Each leg of our tripod has two upper tubes and one lower tube that slides between them. Your part joins the three and locks the leg's length. Measure from the lower tube's axis and from a datum plane across it.

The upper tubes are 28 mm. They cross the plane 43 mm either side of the axis, close in by 2.25° each as they go down, and end 28.5 mm below it. The lower tube is 34 mm and slides 274 mm.

A strut pulls on a 5 mm pin, 18 mm above the plane and 28 mm toward the tripod's column. Its fork has a 6.3 mm slot.

The user locks the leg with a hand lever on an M6 × 25 stud, backed up by a star knob on an M8 × 18 stud with a brass tip. The lock must hold 141 N along the leg, dry. The strut pulls with up to 220 N. Quantity: 1,500 a year.

Tube sockets, a sliding sleeve and a strut ear in one piece suit a gravity die casting in A356. The die parts at the bridge's top face: the ear draws upward, and bridge and sleeve draw downward with 1.5° draft. Bores and saw cuts follow. The ear's two flat faces are drawn finished, without draft: the die must give each 1 mm of stock at the top and 1.7 mm at the foot, and they are then milled to 6 mm for the fork.

The upper tubes are bonded in 28.3 mm blind sockets, which take up the tubes' tolerance. The lower tube runs in a 34.2 mm bore, 94 mm long.

A slit alone would hardly close, because the bridge would hold the sleeve open. A 2 mm cross cut, 47 mm down, therefore frees the last 45 mm to grip, and the part above stays whole as a guide. At a friction of 0.15, holding 141 N takes 940 N of pressure. The sleeve presses with at least twice the screw's pull, so the M6 lever needs about 470 N.

The M8 knob bears on the tube through the bridge. The ear is 6 mm thick: 220 N / (5 × 6 mm) is 7.3 MPa at the pin.

CAD program (CadQuery, mm):

```python
"""Leg clamp. Bridge between the two tubes, with the slit sleeve that grips the lower leg."""

import math
import cadquery as cq

TUBE_GLUE = 0.3
SLIDE = 0.2  # play of a tube in its open clamp
CLEAR = {2: 2.2, 2.5: 2.7, 3: 3.4, 4: 4.5, 5: 5.5, 6: 6.6}
CAST_DRAFT = 1.5
EAR_T = 6
EAR_R = 8
PIN_HOLE = 5.1
SLIT = 2
TUBE_D = 28
TUBE_X = 67
TUBE_TOE = 2.25
TUBE_FROM = 14
TUBE_L = 625
BRIDGE_AT, BRIDGE_W, BRIDGE_T, BRIDGE_END_T, BRIDGE_H = 610, 122, 49, 36, 32
SLEEVE_D, SLEEVE_END = 44, 704
CLAMP_LUG_X, CLAMP_LUG_W, CLAMP_LUG_TURN, CLAMP_LUG_HEEL = 42, 22, 15, 12  # turn: toward the column; heel: its rounded lower corner
CROSS_CUT, SAW_D, SAW_X, SAW_AT = 657, 125, 54, 708.5  # the slit runs out in the saw's arc
EAR_AT, EAR_Y = 592, 28
KNOB_AT, KNOB_BOSS, KNOB_THREAD, KNOB_FACE_D = 630, 34, 8, 20
LEVER_AT, LEVER_X, LEVER_THREAD, LEVER_FACE_D = 676, 31, 6, 14
LOWER_D = 34


def at_z(z):
    """A level workplane that looks down; its x is the piece's."""
    return cq.Workplane(cq.Plane(origin=(0, 0, z), xDir=(1, 0, 0), normal=(0, 0, -1)))


def outline(points):
    """A closed sketch through (u, v) or (u, v, corner radius)."""
    corners = [p[:2] for p in points]
    sketch = cq.Sketch().polygon(corners + corners[:1])
    for u, v, radius in (p for p in points if len(p) == 3):
        sketch = sketch.vertices(cq.selectors.NearestToPointSelector((u, v, 0))).fillet(radius).reset()
    return sketch


def mirrored(half):
    """The points of a whole outline from those of its right half."""
    return half + [(-p[0], *p[1:]) for p in half[::-1]]


def lean(height, angle=CAST_DRAFT):
    return height * math.tan(math.radians(angle))


def leg_clamp_form():
    """The clamp before its bores: bridge and sleeve with its lug as cast, and the strut's ear as milled. z = 0 is the bridge's top, where the die parts."""
    x, middle, end, ear = BRIDGE_W / 2, BRIDGE_T / 2, BRIDGE_END_T / 2, BRIDGE_AT - EAR_AT
    half = [(14, -EAR_Y - EAR_R, 5), (19, -middle, 4), (40, -middle, 20), (x, -end, 18), (x, end - 2, 18), (16, middle, 60)]  # seen from below
    low = BRIDGE_AT - SLEEVE_END
    plan = (
        cq.Sketch()
        .circle(SLEEVE_D / 2)
        .push([(CLAMP_LUG_X / 2, 0)])
        .rect(CLAMP_LUG_X, CLAMP_LUG_W + 3.5)
        .reset()
        .clean()
        .vertices(cq.selectors.BoxSelector((1, -BRIDGE_W, -1), (BRIDGE_W, BRIDGE_W, 1)))
        .fillet(6)
        .reset()
    )
    heel = CLAMP_LUG_X - CLAMP_LUG_HEEL
    turned = (
        cq.Workplane("XZ")
        .placeSketch(outline([(0, 0), (heel - low, 0), (heel, low, CLAMP_LUG_HEEL), (0, low)]))
        .revolve(360, (0, 0, 0), (0, 1, 0))
    )
    sleeve = at_z(-BRIDGE_H).placeSketch(plan).extrude(-low - BRIDGE_H, taper=CAST_DRAFT).intersect(turned)
    sleeve = sleeve.edges().filter(lambda edge: edge.BoundingBox().zmax < BRIDGE_AT - LEVER_AT).fillet(1.5)

    form = (
        at_z(0)
        .placeSketch(outline(mirrored(half)))
        .extrude(BRIDGE_H, taper=CAST_DRAFT)
        .union(sleeve.rotate((0, 0, 0), (0, 0, 1), CLAMP_LUG_TURN))
    )
    underside = form.faces("|Z").filter(lambda face: abs(face.Center().z + BRIDGE_H) < 0.01).val()
    form = form.newObject(underside.innerWires()[0].Edges()).fillet(1.5)

    near, far, top = EAR_Y - EAR_R, EAR_Y + EAR_R, ear + EAR_R
    strut_ear = (
        cq.Workplane("YZ")
        .placeSketch(outline([(near, 0, 2), (near - 2.5, 0), (EAR_Y, -1), (far, 0), (far - lean(top), top, 7), (near + lean(top), top, 7)]))
        .extrude(EAR_T / 2, both=True)
    )
    return form.union(strut_ear)


low, ear, knob, bolt, cut = (BRIDGE_AT - s for s in (SLEEVE_END, EAR_AT, KNOB_AT, LEVER_AT, CROSS_CUT))

pin_hole = cq.Workplane("YZ").center(EAR_Y, ear).circle(PIN_HOLE / 2).extrude(EAR_T, both=True)
leg_bore = cq.Workplane("XY").circle((LOWER_D + SLIDE) / 2).extrude(low)
socket = (
    cq.Workplane("XY")
    .circle((TUBE_D + TUBE_GLUE) / 2)
    .extrude(BRIDGE_H)
    .translate((0, 0, -TUBE_FROM - TUBE_L))
    .rotate((0, 0, 0), (0, 1, 0), TUBE_TOE)
    .translate((TUBE_X, 0, BRIDGE_AT))
)

# the lug's slit, cross cut and lever bolt
saw = cq.Workplane("XZ").center(SAW_X, BRIDGE_AT - SAW_AT).circle(SAW_D / 2).extrude(SLIT / 2, both=True)
cross = cq.Workplane("XY").box(BRIDGE_W, 2 * BRIDGE_T, SLIT, centered=(False, True, False)).translate((0, 0, cut - SLIT))
lever_clear = cq.Workplane("XZ").center(LEVER_X, bolt).circle(CLEAR[LEVER_THREAD] / 2).extrude(CLAMP_LUG_W)
lever_face = cq.Workplane("XZ", origin=(0, -CLAMP_LUG_W / 2, 0)).center(LEVER_X, bolt).circle(LEVER_FACE_D / 2).extrude(5)
lever_thread = cq.Workplane("XZ").center(LEVER_X, bolt).circle(LEVER_THREAD / 2).extrude(-CLAMP_LUG_W)

knob_thread = cq.Workplane("XZ").center(0, knob).circle(KNOB_THREAD / 2).extrude(-BRIDGE_T)
knob_face = cq.Workplane("XZ", origin=(0, KNOB_BOSS, 0)).center(0, knob).circle(KNOB_FACE_D / 2).extrude(-5)

clamp = leg_clamp_form().cut(pin_hole).cut(leg_bore)
for turn in (0, 180):
    clamp = clamp.cut(socket.rotate((0, 0, 0), (0, 0, 1), turn))
for tool in (saw, cross, lever_clear, lever_face, lever_thread):
    clamp = clamp.cut(tool.rotate((0, 0, 0), (0, 0, 1), CLAMP_LUG_TURN))
clamp = clamp.cut(knob_thread).cut(knob_face)

result = clamp
```
